This plate closes the front of a breaker's operating mechanism and carries its handle shaft. All positions are from the shaft's axis, sideways then up, seen from the front.

- Shaft bush, 20 outside: at the axis.
- Two side frames behind, each with a flange from 45 to 78 out: M5 bolts from the rear at ±66, -39 and -124.
- Front casting: M6 bolts pass through at ±66, -9 and -149.
- Stop pin, 8: at -12.3, -33.8.
- Two spring posts, 8: at -10 and 30, both -154. The second is pulled upward with up to 250 N, 23 in front of the plate.
- Welded behind: a stop for the shaft's crank, within 44 of the axis, and two guides for a sliding bar, both from -44.5 to -11.5 sideways, of which the lower reaches from -154 down to -164.

A shelf edge hangs at +17 and another shelf lies at -181. Indoor use, 600 a year.

Everything here is a hole at a known place in one plane, so a flat laser-cut plate does it without a tool. I take mild steel because the guides are welded on, and zinc-plate it after welding.

It is 5 thick. The M5 bolts come from behind, so their holes are tapped in the plate and no nuts are needed at the front. The bush and pin holes are reamed for press fits. From behind, the lower guide covers 2.5 of the left post's hole, so that hole is reamed before welding and the guide's bead stops short of it. The pull of 250 N at 23 gives 5.8 N m, about 115 MPa in the root of an 8 mm post.

The outline is 156 x 182.5 with corners of 4. Its sides end flush with the flanges at 78. The top stops at +16.5, just under the shelf edge, and the bottom at -166, so that the lower guide meets the plate over its whole height.

CAD program (CadQuery, mm):

```python
"""Front plate, seen from the front. The shaft's axis is at x = 0, y = 304; heights, named Z below, run along y. The rear face is at z = 0."""

import math
import cadquery as cq


def polar(origin, radius, angle):
    return origin[0] + radius * math.cos(math.radians(angle)), origin[1] + radius * math.sin(math.radians(angle))


BOTH = (-1, 1)
CLEAR = {3: 3.4, 4: 4.5, 5: 5.5, 6: 6.6, 8: 9, 10: 11, 12: 13.5}
PAN_HIGH = 23
UPPER_Z = 344
PLATE_T = 5
MECH_FLANGE = 78
MECH_BOLT_X = 66
FRONT_BOLTS = (180, 265)
TRIM_BOLTS = (155, 295)
POST_D = 8
HANDLE_BUSH_D = 20
HANDLE_Z = 304
RETURN_LEAN = 250
CENTRING_ARM = 30
CENTRING_STOP_R = 36
RETURN_FOOT_Z = 150
CENTRING_STOP = polar((0, HANDLE_Z), CENTRING_STOP_R, RETURN_LEAN)  # x, y
RETURN_FEET = (-10, CENTRING_ARM)

bottom, top = 138, UPPER_Z - PAN_HIGH - 0.5

result = (
    cq.Workplane("XY")
    .moveTo(0, (bottom + top) / 2)
    .rect(2 * MECH_FLANGE, top - bottom)
    .extrude(PLATE_T)
    .edges("|Z")
    .fillet(4)
    .faces(">Z")
    .workplane(origin=(0, 0, 0))
    .pushPoints([(0, HANDLE_Z)])
    .hole(HANDLE_BUSH_D)
    .pushPoints([CENTRING_STOP, *[(x, RETURN_FOOT_Z) for x in RETURN_FEET]])
    .hole(POST_D)
    .pushPoints([(s * MECH_BOLT_X, z) for s in BOTH for z in FRONT_BOLTS])
    .hole(5)
    .pushPoints([(s * MECH_BOLT_X, z) for s in BOTH for z in TRIM_BOLTS])
    .hole(CLEAR[6])
)
```
